Behind the suction mouth of a floor robot, loose dirt tends to slip under the body. A soft strip is to catch it and lead it up into the turning brush.

- Origin: on the floor, 29 mm ahead of the brush's axis; the robot drives forward.
- Brush: axis 19 mm up, swept radius 19.5 mm, 137 mm long. The strip must not touch it.
- Carrier: a flat plastic underside 4 mm above the floor. The mouth's rear edge is 15.5 mm behind the axis, and the flat runs on to 28 mm behind it. The mouth is 148.5 mm long.
- The strip skims hard floors and rides over rugs and sills without catching or marking.
- Dust and damp, at room temperature.
- 60,000 a year, fitted by hand.

One section serves the whole length, so the strip is extruded in EPDM and cut to 144 mm. That covers the brush and passes it by 3 mm or more at each end.

A flat foot, 10 mm wide and 1.4 mm thick, is glued to the carrier behind the mouth. Its front face slopes back and down at 45 degrees from the mouth's rear edge. From the end of that slope the lip hangs straight down and ends 0.1 mm above the floor. The glue and the tolerance of extruded rubber can use up that gap, so some strips will rub, and the EPDM must be a non-marking grade. Dirt meets the lip's upright front, except grit finer than the gap, which slips under. Where the lip rubs it leans back, and coarser grit can wedge under its edge.

The lip is 0.8 mm thick and 2.5 mm long, and bends back as the robot drives on. A sill between 2.6 and 4 mm high, which would butt against a square foot, runs under the slope and lifts the carrier. Whichever way the lip bends, it stays 21 mm or more from the brush's axis, which leaves 1.5 mm to the sweeping tips.

A lip that sloped forward and down from the mouth's rear edge would give the dirt a ramp into the brush, but miss two needs. Its edge would point the way the robot drives, so a square sill would push it back and down, and it would dig in instead of riding over. It would be 5.7 mm long, and a rug that pressed it up level would bring its edge to 17.9 mm from the brush's axis, 1.6 mm inside the sweep.

The hanging lip stops the dirt just behind the mouth's rear edge, without a ramp. The brush's tips pass almost 6 mm from the lip's edge, so smaller dirt there isn't led up into the brush but left to the suction. That falls short of the brief, but a ramp needs an edge that points forward, and that edge catches on sills. Whether the suction lifts it all is still to be tried; if it doesn't, the lead engineer must choose which of the two needs gives way.

The part in FreeCAD (millimetres):

```python
"""Scraper. x is forward, y is up from the floor, z runs along the strip.

The brush (ROLLER) has its axis at x = -29; GUARD is the carrier.
"""

import FreeCAD as App
import Part
from FreeCAD import Vector

ROLLER_X = -29
GUARD_Z = 4
GUARD_MOUTH = 31
SCRAPER_L = 144


def poly(points):
    corners = [Vector(x, y, 0) for x, y in points]
    return Part.Face(Part.makePolygon(corners + corners[:1]))


def scraper_section():
    """A flat foot under the carrier, whose front face slopes back from the mouth's rear edge, and a lip that hangs straight down from that slope."""
    x = ROLLER_X - GUARD_MOUTH / 2
    return poly([(x - 10, GUARD_Z), (x, GUARD_Z), (x - 1.4, GUARD_Z - 1.4), (x - 1.4, 0.1), (x - 2.2, 0.1), (x - 2.2, GUARD_Z - 1.4), (x - 10, GUARD_Z - 1.4)])


face = scraper_section()
thickness = SCRAPER_L

result = face.extrude(Vector(0, 0, thickness))
Part.show(result)
```
